Job: a fixed pivot for a steel pull link inside a prosthetic finger's knuckle. There are eight in a hand, so 960 a year.

Measure everything from the outer face of the aluminium cheek that holds the pin. The cheek is 1.95 mm thick, with a reamed 3.5 mm hole. Inside it the link, 0.8 mm thick with a 2.55 mm hole, lies between 2.1 and 2.9 mm deep. The finger's core sweeps past at 3.05 mm. On the outside, a fixed pad of the hand's cover stands 0.95 mm off the face.

The link turns on the pin at each grip and pulls sideways with up to 270 N. The pin goes in from outside after the link is in place, and must come out again when a finger is repaired, although only its outer end can be reached. Expect damp and old grease.

A steel link turning on the pin wants a softer, bearing-grade partner, so the pin is turned from phosphor bronze.

It steps down inward. A 3.53 mm seat presses into the cheek, and a 2.49 mm journal passes right through the link and ends at 2.9 mm, 0.15 mm short of the moving core. At 270 N, acting 0.55 mm from the cheek, the journal bends with 149 / 1.26 = 118 MPa.

The seat is the doubtful place. It is only 1.95 mm long, and the full pull acts 1.5 mm from its middle and tries to rock it, with 40 + 185 = 225 MPa at its inner edge. A press fit takes that on both sides: one is pressed harder, and the other is relieved by 225 × 2 / π = 143 MPa. The lightest fit, 0.02 mm tight, gives 150 MPa, so it stays shut with next to nothing to spare, and no pin may go in looser. It gets retaining compound as well, against creep and damp, but that could not make up for a loose fit. The 4.4 mm head, 0.7 mm thick, stops the pin at the right depth and stands 0.25 mm from the cover's pad. Even a loose pin therefore stays in its link.

An M1.6 thread through the middle takes a puller. At its tightest the seat presses with 225 MPa on 21.4 mm², and at a friction of 0.15 it lets go at 720 N. The compound must be a removable grade, of 10 MPa at most, which adds 210 N. The puller's screw must be of class 12.9, which bears 1230 N: a stainless A2-70 one yields at 570 N.

The model, in FreeCAD:

```python
"""Link pin."""

import FreeCAD as App
import Part
from FreeCAD import Vector

PRESS = 0.03
SLIP = 0.03
CARRIER_W = 12.5
FORK_W = 8.6
MIDDLE_PIN = 2.5
LINK_HOLE = MIDDLE_PIN + 0.05
LINK_PIN_HEAD_D = 4.4
LINK_PIN_HEAD = 0.7
LINK_PIN_L = 2.9
LINK_PIN_SEAT, LINK_PIN_THREAD, PIN_EDGE = 3.5, 1.6, 0.1


def link_pin_profile():
    """A journal right through the link, a larger seat in the carrier's cheek and a head; the bore is tapped for a puller.

    The seat is 0.02 to 0.03 tight, which is 150 MPa or more all round; a pull of 270 N takes 143 MPa off one side at its inner edge, so it must be no looser, and it gets retaining compound as well.
    """
    bore, journal, seat, head = LINK_PIN_THREAD / 2, (LINK_HOLE - 2 * SLIP) / 2, (LINK_PIN_SEAT + PRESS) / 2, LINK_PIN_HEAD_D / 2
    cheek = (CARRIER_W - FORK_W) / 2
    return [(bore, -LINK_PIN_L), (journal - PIN_EDGE, -LINK_PIN_L), (journal, PIN_EDGE - LINK_PIN_L), (journal, -cheek),
        (seat - PIN_EDGE, -cheek), (seat, PIN_EDGE - cheek), (seat, 0), (head, 0), (head, LINK_PIN_HEAD), (bore, LINK_PIN_HEAD)]


profile = link_pin_profile()

points = [Vector(x, 0, z) for x, z in profile]
face = Part.Face(Part.makePolygon(points + points[:1]))

result = face.revolve(Vector(0, 0, 0), Vector(0, 0, 1), 360)
Part.show(result)
```
